Keep fingers and slack 3.8 mm rope out of two gear meshes on the side of a winch.

Measure s along the line of the gears from the first shaft, t across it, to the right as you face the plate with s upward, and height from the side plate. The gears' tip diameters are 60 mm at s = 0, 84 mm at s = 66 and 222 mm at s = 213. They mesh at s = 27 and s = 105, and lie between 28 and 42 mm height. The middle gear's axle is the tallest part there, at 46.4 mm. The 6 mm plate has M5 threads at (s, t) = (10, −53), (−5, 53) and (80, 53).

The large gear may stay open apart from its mesh. The guard lives in sea water, comes off for cleaning, and carries no load beyond a hand's push. Five a year, no tooling money.

Only the meshes need cover, so the guard is a short hood over the two small gears, open at one end for the large one, and a sill behind the second mesh. I mill both from PVC; they need no zinc and no mould.

The hood runs from s = −50 to 110, which is 5 mm past the second mesh. The pocket is 92 mm wide and clears the middle gear by 4 mm on each side. Outside it is 120 mm wide, so each 14 mm wall has a plate thread under its middle and the screws pass straight down through it.

The hood is 55 mm high with a 5 mm lid, which leaves 3.6 mm over the axle's end. Its weak spot is the open end: a 5 mm lid there, with nothing behind the gears, leaves 28 mm between the large gear and the plate, enough for a finger from behind, and 8 mm in front of that gear. Slack rope gets in through either, and the second mesh lies only 5 mm inside.

So from s = 80 to the open end the lid is 11 mm thick, and behind the gears a separate PVC sill, 26 mm high and 91 mm wide, fills the hood. That leaves about 2 mm on both faces of the gears, and as much between the walls' ends and the large gear's teeth: too little for a finger or for the rope. If the hood ended at s = 108, its walls would stand 3.6 mm off those teeth, hardly less than the rope.

The sill is a piece of its own, since the hood must lift off over the gears. It is a plain block from s = 80 to 110, with two 5.5 mm holes, counterbored 10 mm wide and 6 mm deep for the screws' heads. The model below is the hood alone. The sill still needs a model of its own, and the drive must not run without it, since the hood alone does not guard the second mesh.

Two sunk M5 × 25 screws at (98, ±36) hold the sill, with 5 mm of their length in the plate. I ask the plate's designer for these two M5 threads. The screws stand clear of the gears, so with the hood off they come out and the sill slides out sideways for cleaning. The drive must be disarmed before the hood comes off, or anyone reaches in at the open end.

The part in FreeCAD (millimetres):

```python
"""Gear guard, a hood over both meshes; the sill behind the second is a piece of its own. x is s and y is t; z runs from the lid's outer face towards the plate, which the hood meets at z = 55."""

import math
import FreeCAD as App
import Part
from FreeCAD import Vector

CLEAR = {4: 4.5, 5: 5.5, 6: 6.6, 8: 9, 10: 11}
SHROUD_SPAN, SHROUD_HALF, SHROUD_WALL, SHROUD_H, SHROUD_LID = (-50, 110), 60, 14, 55, 5   # the gear guard, along the line of the gears
SHROUD_LIP, SILL_START = 11, 80         # the lid's thickness over the sill, 2 off the gears, and where both begin
SHROUD_SCREWS = [(s, side * (SHROUD_HALF - SHROUD_WALL / 2)) for s, side in ((10, -1), (-5, 1), (80, 1))]


def outline(corners, z=0):
    """A face at height z through square corners (u, v, radius), which are rounded."""
    points = [Vector(u, v, z) for u, v, radius in corners]
    arcs = []
    for i, (u, v, radius) in enumerate(corners):
        corner = points[i]
        before = (points[i - 1] - corner).normalize()
        after = (points[(i + 1) % len(points)] - corner).normalize()
        middle = corner + (before + after) * (radius * (1 - math.sqrt(0.5)))
        arcs.append((corner + before * radius, middle, corner + after * radius))
    edges = []
    for i, (first, middle, last) in enumerate(arcs):
        edges.append(Part.LineSegment(arcs[i - 1][2], first).toShape())
        edges.append(Part.Arc(first, middle, last).toShape())
    return Part.Face(Part.Wire(edges))


def shroud_plan(inset=0, beyond=0, z=0):
    start, end, half = SHROUD_SPAN[0] + inset, SHROUD_SPAN[1] + beyond, SHROUD_HALF - inset
    return outline([(start, -half, 40 - inset), (end, -half, 9), (end, half, 9), (start, half, 40 - inset)], z)


up = Vector(0, 0, SHROUD_H)
part = shroud_plan().extrude(up)
part = part.cut(shroud_plan(SHROUD_WALL, SILL_START - SHROUD_SPAN[1], SHROUD_LID).extrude(up))
part = part.cut(shroud_plan(SHROUD_WALL, 12, SHROUD_LIP).extrude(up))
for x, y in SHROUD_SCREWS:
    part = part.cut(Part.makeCylinder(CLEAR[5] / 2, SHROUD_H, Vector(x, y, 0)))

result = part.removeSplitter()
Part.show(result)
```
